- Upper board in each side of a linen press's drawer case. It ties front and rear legs and locates one upright of the press.
- Datum: the board's top edge and outer face, mid-length.
- Legs stand 264 mm apart. Mortises: 8.2 wide, centred 14 from the outer face, from 9.9 to 96.1 below the top, 34.5 deep, corners rounded 3. An 8 mm dowel crosses each, 20 inside the leg and 53 below the top.
- The upright's foot, 96 wide, 12 thick and 75 long with square lower corners, drops in from above at mid-length, its inner face 18 from the datum face. The upright's outer 6 mm stands on the top edge.
- The board below has a lip from 9.1 to 18 behind the datum face, topping out 97.5 down; its outer part starts 107.5 down. It must be free to swell upward 1.5.
- Loads from the upright: 60 N down, 42 N fore and aft.
- 120 a year, for rooms at 35 to 65% humidity.

Pine is enough here: the upright's 60 N on a strip about 5.5 x 96 mm is 0.1 MPa. The board is 18 mm thick and 106 mm high, which leaves a 1.5 mm seam over the board below. At that height it moves only about 1.3 mm over the year, so its tenons can be glued as well as pegged.

The foot's housing is routed 97 mm wide and 12.5 mm deep, an easy dry fit with 5.5 mm of wood left outside. It runs 80 mm down, 5 mm past the foot, so the foot's square corners clear the cutter's 5 mm radius.

The inside of the lower edge is rebated 10 mm high and 9.1 mm deep. It overlaps the lower board's lip with 0.2 mm between them, and the seam stays closed to view as that board moves. Tenons are 8 mm thick and rounded to fill their mortises.

CAD program (FreeCAD, mm):

```python
"""Upper side. The origin is the board's middle: its top edge is at z = 53, its outer face at y = -9."""

import FreeCAD as App
import Part
from FreeCAD import Vector

SIDES = (-1, 1)
DEPTH = 360
LEG = 48
EASE = 1
UPPER_BOARD_H = 106
SHIPLAP = 10  # the two boards of a side or the back overlap dry, so that each can swell
BOARD_T = 18
SIDE_L = DEPTH - 2 * LEG
FIT = 0.2
SLIP = 0.5  # play of what is pushed in dry
SHOULDER = 10
LONG_TENON = 34
BOARD_TENON = BOARD_T - SHOULDER
SHIPLAP_DEPTH = (BOARD_T + FIT) / 2
MORTISE_R = 3  # tenons are rounded to fill their mortises, and bear on their edges
PEG_IN = 20
UPRIGHT_W = 96
LAP_L = 75
LAP_T = 12
LAP_HOUSING, LAP_HOUSING_R = (UPRIGHT_W + 2 * SLIP, LAP_L + 5, LAP_T + SLIP), 5  # in the side board
DOWEL_D = 8


def centred_box(length, width, height, centre=Vector(0, 0, 0)):
    return Part.makeBox(length, width, height, centre - Vector(length / 2, width / 2, height / 2))


# A board along X with a tenon at each end; its outer face is -Y.
tenons = centred_box(
    SIDE_L + 2 * LONG_TENON,
    BOARD_TENON,
    UPPER_BOARD_H - 2 * SHOULDER,
    Vector(0, SHOULDER + (BOARD_TENON - BOARD_T) / 2, 0),
)
tenons = tenons.makeFillet(MORTISE_R, [e for e in tenons.Edges if e.BoundBox.XLength > 1])
tenons = tenons.makeChamfer(EASE, [e for e in tenons.Edges if e.BoundBox.XLength < 1])
pegs = [
    Part.makeCylinder(
        DOWEL_D / 2, 2 * BOARD_T, Vector(s * (SIDE_L / 2 + PEG_IN), -BOARD_T, 0), Vector(0, 1, 0)
    )
    for s in SIDES
]
board = centred_box(SIDE_L, BOARD_T, UPPER_BOARD_H).fuse(tenons).cut(pegs)

# The upper board is rebated inside its lower edge.
rebate = centred_box(
    SIDE_L, 2 * SHIPLAP_DEPTH, 2 * SHIPLAP, Vector(0, BOARD_T / 2, -UPPER_BOARD_H / 2)
)

wide, long, deep = LAP_HOUSING
housing = Part.makeBox(  # the upright's foot drops in
    wide, deep, 2 * long, Vector(-wide / 2, BOARD_T / 2 - deep, UPPER_BOARD_H / 2 - long)
)
housing = housing.makeFillet(LAP_HOUSING_R, [e for e in housing.Edges if e.BoundBox.YLength > 1])

result = board.cut(rebate).cut(housing).removeSplitter()
Part.show(result)
```
